A running robot's foot hangs between the two cheeks of its shank, and this pin is the hinge. Measured from the middle of the joint along its axis, in mm:

- the foot's rib, bore 10, reaches 7.5 to each side;
- next to it, on each side, lies the inner ring of a spherical bearing: bore 10, outside 15, from 7.5 to 16.5;
- the bearings' outer rings sit in the cheeks, from 9 to 15;
- outside the bearings each cheek has a 15.5 hole, the only way in;
- rib and inner rings must be clamped together and turn as one; a loose washer, 15 across, closes the second end.

The foot swings ±45°. At worst 5.5 kN crosses the joint, shared by both bearings. It works close to the road, in grit, and must come out with hand tools. Make 1,000 a year.

Half the load, 2.75 kN, passes from the rib's face to the middle of a bearing 4.5 mm further out. That bends the pin with 12.4 N m. Even where a 5 mm thread hollows it, the section modulus is 91 mm³, so the stress is 136 MPa. Turned 42CrMo4 carries this easily, and nothing runs on the pin itself, so it needs no hard surface.

The shaft is 9.98 mm, an easy slide through rib and rings. A head 15 mm across and 2.5 thick bears on one inner ring and passes the cheek's hole. The other end stops 0.2 mm short of the second ring's outer face, so that the washer presses on the ring and not on the pin.

One M5 thread, 12.8 mm deep, draws the whole stack tight. With the screw and washer out, the pin is pushed out from that end.

The screw is set with thread locker. Once the clamping eases, a pin with a smooth round head can turn with it and gives a tool no hold, so the screw may not come out. The head therefore has a hexagon socket in its outer face, 5 mm across flats and 4 mm deep, for a second key. It runs 1.5 mm into the shaft, where 2.1 mm of steel is left round its corners, and ends 15 mm from the joint's middle, outside the length that bends.

The model, in FreeCAD:

```python
"""Ankle pin. Its head bears on one inner ring; a washer and a screw on the other."""

import math

import FreeCAD as App
import Part
from FreeCAD import Vector

LEAD_IN = 0.4
RUNNING = 0.02  # f7: what runs in a bush or slides in a ring is so much under
BEARINGS = {"692": (2, 3.2, 6, 3), "685": (5, 6.9, 11, 5), "686": (6, 8.2, 13, 5), "698": (8, 11.5, 19, 6), "NJ202": (15, 21.9, 35, 11), "GE10": (10, 15, 19, 6)}  # bore, inner ring, outside, width
WIDER = {"GE10": 1.5}  # its inner ring, on each side
ANKLE_BEARING = "GE10"
ANKLE_SLOT = 9


def pivot_grip(number, slot):
    """Half the length over both bearings."""
    return slot + BEARINGS[number][3] + WIDER.get(number, 0)


number = ANKLE_BEARING
slot = ANKLE_SLOT
thread = 5
key = (5, 4)  # hexagon socket in the head's outer face: across flats, depth

(bore, ring, _, _), half = BEARINGS[number], pivot_grip(number, slot)
r, head = (bore - RUNNING) / 2, ring / 2
bottom, top = -half - 2.5, half - 0.2

part = Part.makeCylinder(head, 2.5, Vector(0, 0, bottom))
part = part.fuse(Part.makeCylinder(r, top + half, Vector(0, 0, -half))).removeSplitter()
ends = [e for e in part.Edges if min(abs(e.CenterOfMass.z - z) for z in (bottom, top)) < 1e-4]
part = part.makeChamfer(LEAD_IN, ends)

part = part.cut(Part.makeCylinder(thread / 2, 13, Vector(0, 0, half - 13)))

# a second key holds the pin here while its screw is undone
corner = key[0] / 2 / math.cos(math.pi / 6)
points = [Vector(corner * math.cos(i * math.pi / 3), corner * math.sin(i * math.pi / 3), bottom) for i in range(6)]
socket = Part.Face(Part.makePolygon(points + points[:1]))
part = part.cut(socket.extrude(Vector(0, 0, key[1])))

result = part
Part.show(result)
```
